Each end of our crawler needs a bumper carrier under the frame: two per vehicle, four a year. Datum is the frame's flat underside, the vehicle's centre line, and the vertical plane in which the bumpers seat.

Above: two M6 bolts come down through the frame, 135 mm either side of centre and 10 mm behind the plane.

On the plane:
- a rubbing strip, 256 × 24 mm, held by seven M8 screws at 36 mm pitch, 12 mm below the underside;
- two rubber buffers, 42 mm across, each with an M6 screw, 159 mm either side of centre and 22 mm down.

Nuts must be reachable from behind. Side plates leave 450 mm of width. The worst knock is the vehicle pushing with its full grip, 560 N, on one buffer. It works in seawater and gravel.

One face has to lie flat under the frame and another has to stand upright behind the bumpers, so an angle does both jobs. I saw it from 6061 stock, 25 × 50 × 3 mm and 400 mm long. Folded sheet would also work, but stock angle needs no bending.

The 50 mm leg reaches past the buffers, whose lower edge lies 43 mm down. Its back is open, so every nut can be held with a spanner.

A 560 N push acts 19 mm below the inside of the flat leg: 10.6 N·m. Spread over about 80 mm of length, a 3 mm leg has a modulus of 120 mm³ and sees 89 MPa, well within 6061-T6.

The holes are plain clearance holes: seven of 9 mm, and four of 6.6 mm for the buffers and frame bolts. The ends are milled to length and their edges broken by 0.3 mm, as people handle the vehicle there.

The part in FreeCAD (millimetres):

```python
"""Lower rail, drawn upside down: z = 0 is the frame's underside and +z runs down from it; y = 0 is the plane in which the bumpers seat and +y runs behind it; x = 0 is the centre line."""

import FreeCAD as App
import Part
from FreeCAD import Vector

EDGE_BREAK = 0.3  # on cut edges that a hand meets, where the piece is too large to tumble
RAIL_L, RAIL_H, RAIL_W, RAIL_T, RAIL_Y = 400, 50, 25, 3, 298  # the black angle under each end
RAIL_BOLT_X, RAIL_BOLT_Y = 135, 288
STRIP_DROP = 12
STRIP_PITCH = 36
STRIP_SCREWS = 7
BUFFER_X = 159
BUFFER_DROP = 22
UP = Vector(0, 0, 1)
BACK = Vector(0, 1, 0)
SIGNS = (-1, 1)
CLEAR = {3: 3.4, 4: 4.5, 5: 5.5, 6: 6.6, 8: 9}

STRIP_X = [STRIP_PITCH * (k - STRIP_SCREWS // 2) for k in range(STRIP_SCREWS)]
LOWER_RAIL_HOLES = [*[Part.makeCylinder(CLEAR[8] / 2, RAIL_T + 1, Vector(x, 0, STRIP_DROP), BACK) for x in STRIP_X],
                    *[Part.makeCylinder(CLEAR[6] / 2, RAIL_T + 1, Vector(s * BUFFER_X, 0, BUFFER_DROP), BACK) for s in SIGNS],
                    *[Part.makeCylinder(CLEAR[6] / 2, RAIL_T + 1, Vector(s * RAIL_BOLT_X, RAIL_Y - RAIL_BOLT_Y, 0), UP) for s in SIGNS]]

profile = [(0, 0), (RAIL_W, 0), (RAIL_W, RAIL_T), (RAIL_T, RAIL_T), (RAIL_T, RAIL_H), (0, RAIL_H), (0, 0)]
section = Part.Face(Part.makePolygon([Vector(-RAIL_L / 2, y, z) for y, z in profile]))
rail = section.extrude(Vector(RAIL_L, 0, 0))
end_edges = [e for e in rail.Edges if abs(e.CenterOfMass.x) > RAIL_L / 2 - 0.01]
rail = rail.makeChamfer(EDGE_BREAK, end_edges)
rail = rail.cut(LOWER_RAIL_HOLES)

result = rail
Part.show(result)
```
